- Holds a mower blade on its motor shaft at three heights: underside 34, 37 or 40 mm above the ground (datum). The owner changes height with a hand tool.
- Shaft: vertical, 7.96 mm, from z 34 to z 56, where a 10 mm shoulder starts. A flat 3 mm from its axis has three conical notches, 0.7 mm deep, 2.65 mm wide at the mouth and 1.25 mm at the bottom, at z 41.5, 44.5 and 47.5. A 12 mm washer closes the lower end.
- Blade: 2 mm steel, centre hole 16.1; four 5.5 mm holes on a 28 mm circle; two opposite 3.3 mm holes on radius 17, each 29 degrees anticlockwise from a screw hole, seen from above, so it fits one way up.
- Room above the blade: a recess 50 mm across; a shaft seal hangs down to z 57.5.
- 4,000 rpm; 0.7 N m when braking, the motor's worst case. Wet grass. 8,000 a year.

At 4,000 rpm the blade must run true, so its seat, its pilot and the bore are turned in one chucking. Aluminium 6061 keeps the spinning mass low and doesn't rust in wet grass.

The hub is 40 mm across and 16 mm high, 14 mm of it above the blade's seat. It slides until its top meets the shoulder or its nose meets the washer, which are exactly the highest and lowest settings. An M5 cone-point screw, 5.5 mm above the blade's seat, draws it into a notch and fixes the height.

That screw also carries the torque: 0.7 N m at 2.65 mm is about 260 N on 1.4 mm² of notch, or some 190 MPa. The steel shaft can take it, but a stone strike is still to be tested.

The blade centres on a 15.94 mm nose and is held by four M5 screws. Two 3 mm holes take pressed pins that match the blade's odd pair of holes.

The model, in CadQuery:

```python
"""Blade hub. Slides on the motor's shaft; z = 0 is the blade's seat."""

import math
import cadquery as cq

sides = (1, -1)
corners = [(sx, sy) for sy in (-1, 1) for sx in sides]  # signs of x and y for the four screws
shaft_d = 8
blade_thick = 2
hub_d, hub_height, hub_pilot, hub_bolts, lock_z = 40, 14, 16, 28, 5.5
blade_pin_d = 3
blade_pin_r, blade_pin_angle = 17, 29  # off every mirror line of the screws, so the blade fits one way up
lock_d = 5


def sin(angle):
    return math.sin(math.radians(angle))


def cos(angle):
    return math.cos(math.radians(angle))


def polar(r, angles):
    return [(r * cos(angle), r * sin(angle)) for angle in angles]


def square_of(circle):
    """Four places on a bolt circle, at 45 degrees."""
    return [(sx * circle / 2 * cos(45), sy * circle / 2 * sin(45)) for sx, sy in corners]


blade_pins = polar(blade_pin_r, (45 + blade_pin_angle, 225 + blade_pin_angle))

r, bore, nose = hub_d / 2, shaft_d / 2, hub_pilot / 2 - 0.03
section = [(bore + 0.4, -blade_thick), (nose - 0.4, -blade_thick), (nose, 0.4 - blade_thick), (nose, 0), (r - 0.5, 0), (r, 0.5), (r, hub_height - 0.5), (r - 0.5, hub_height),
           (bore + 0.4, hub_height), (bore, hub_height - 0.4), (bore, 0.4 - blade_thick)]
hub = (
    cq.Workplane("XZ")
    .polyline(section).close()
    .revolve(360, (0, 0, 0), (0, 1, 0))
    .faces(">Z").workplane(origin=(0, 0, hub_height))
    .pushPoints(square_of(hub_bolts)).hole(5)  # M5
    .pushPoints(blade_pins).hole(blade_pin_d)
)
lock = cq.Workplane("YZ", origin=(0, 0, lock_z)).circle(lock_d / 2).extrude(hub_d)  # M5, for the height lock

result = hub.cut(lock)
```
